The second reduction in a toy car's wheel drive, turning freely on a fixed steel pin 1.5 mm across. Positions are in mm along the pin, from the car's middle plane.

- Driven by a nylon pinion: 9 teeth, module 0.5, shift +0.4, face 15.25 to 17.7, axis 10.17 away. Reduction 3.56.
- Drives a nylon gear: 34 teeth, module 0.5, shift -0.4, face 17.9 to 21.9, axis 10.67 away. Reduction 3.78.
- Runs between walls at 10.5 and 22.2.
- Must clear a disc 16.3 across on the driving pinion's axis, from 13.1 to 15.25.
- 640 rpm; 0.0235 N m at peak, when a wheel is blocked.
- Greased once, for life.
- 200,000 a year.

The two ratios give the teeth: 32 for the wheel and 9 for the pinion. I mould both as one piece in acetal, which runs well against nylon and on a steel pin.

Nine teeth is small. A profile shift of +0.4 thickens their roots, and the wheel gets -0.4 to match its partner. The pinion's root radius is 1.73 mm, which leaves 0.88 mm of wall round the 1.7 mm bore. The roots are fully rounded.

The pinion works hardest: 0.0235 / 0.00225 = 10.4 N over 4 mm of face, about 17 MPa. The wheel's teeth carry only 2.9 N, so a 2 mm face, from 15.5 to 17.5, is enough.

A hub 3.6 mm across reaches back to the inner wall. Its 1.8 mm radius passes the neighbouring disc with 0.2 mm to spare. Both ends stop 0.1 mm short of the walls. A shallow ring recess thins the web to 1.4 mm.

The part in FreeCAD (millimetres):

```python
"""Middle gear."""

import FreeCAD as App
import Part
from FreeCAD import Vector
from math import acos, cos, degrees, pi, radians, sin, tan

DRAFT = 0.6
MODULE, PRESSURE, SHIFT, BACKLASH = 0.5, 20, 0.4, 0.1
Z_PINION = 9
Z_MIDDLE = 32
CHEEK_IN = 10.5
CHEEK_OUT = 22.2
END_FLOAT = 0.1
MIDDLE_FACE = (15.5, 17.5)
GEAR_BORE = 1.7
GEAR_HUB_D = 3.6


def polar(r, angle):
    return Vector(r * cos(radians(angle)), r * sin(radians(angle)), 0)


def disc(d, z0, z1):
    return Part.makeCylinder(d / 2, z1 - z0, Vector(0, 0, z0))


def straight(face, z0, z1):
    return face.translated(Vector(0, 0, z0)).extrude(Vector(0, 0, z1 - z0))


def involute(angle):
    return tan(angle) - angle


def half_tooth(teeth, shift, r):
    """Half the angle, in radians, that an involute tooth takes at radius r."""
    pressure, base = radians(PRESSURE), MODULE * teeth / 2 * cos(radians(PRESSURE))
    return (pi / 2 + 2 * shift * tan(pressure)) / teeth + involute(pressure) - involute(acos(min(base / r, 1)))


def spur(teeth, shift, addendum=1.0, dedendum=1.25):
    """An involute gear's outline with a tooth on +X and fully rounded roots; it gives half of the backlash."""
    pitch = MODULE * teeth / 2
    root, tip = pitch + MODULE * (shift - dedendum), pitch + MODULE * (shift + addendum)
    base = pitch * cos(radians(PRESSURE))
    foot = root + MODULE / 2 if shift > 0 else base
    middle = (base + tip) / 2

    def at(r, side, k):
        return polar(r, 360 * k / teeth + side * degrees(half_tooth(teeth, shift, r) - BACKLASH / 4 / pitch))

    edges = []
    for k in range(teeth):
        if base > foot:
            edges.append(Part.LineSegment(at(foot, -1, k), at(base, -1, k)).toShape())
        edges.append(Part.Arc(at(base, -1, k), at(middle, -1, k), at(tip, -1, k)).toShape())
        edges.append(Part.LineSegment(at(tip, -1, k), at(tip, 1, k)).toShape())
        edges.append(Part.Arc(at(tip, 1, k), at(middle, 1, k), at(base, 1, k)).toShape())
        if base > foot:
            edges.append(Part.LineSegment(at(base, 1, k), at(foot, 1, k)).toShape())
        edges.append(Part.Arc(at(foot, 1, k), polar(root, 360 * (k + 0.5) / teeth), at(foot, -1, k + 1)).toShape())
    return Part.Face(Part.Wire(edges))


def pinion():
    return spur(Z_PINION, SHIFT, 0.9, 1.45)


def make_middle_gear():
    gear = straight(spur(Z_MIDDLE, -SHIFT), *MIDDLE_FACE)
    recess = (MIDDLE_FACE[0], MIDDLE_FACE[0] + 0.6)
    gear = gear.cut(disc(12, *recess).cut(disc(6, *recess)))
    gear = gear.fuse(straight(pinion(), MIDDLE_FACE[1], CHEEK_OUT - END_FLOAT))
    # The hub narrows by the draft towards the inner cheek.
    length = MIDDLE_FACE[0] - CHEEK_IN - END_FLOAT
    hub = Part.makeCone(
        GEAR_HUB_D / 2,
        GEAR_HUB_D / 2 - length * tan(radians(DRAFT)),
        length,
        Vector(0, 0, MIDDLE_FACE[0]),
        Vector(0, 0, -1),
    )
    gear = gear.fuse(hub).removeSplitter()
    return gear.cut(disc(GEAR_BORE, CHEEK_IN, CHEEK_OUT)).removeSplitter()


result = make_middle_gear()
Part.show(result)
```
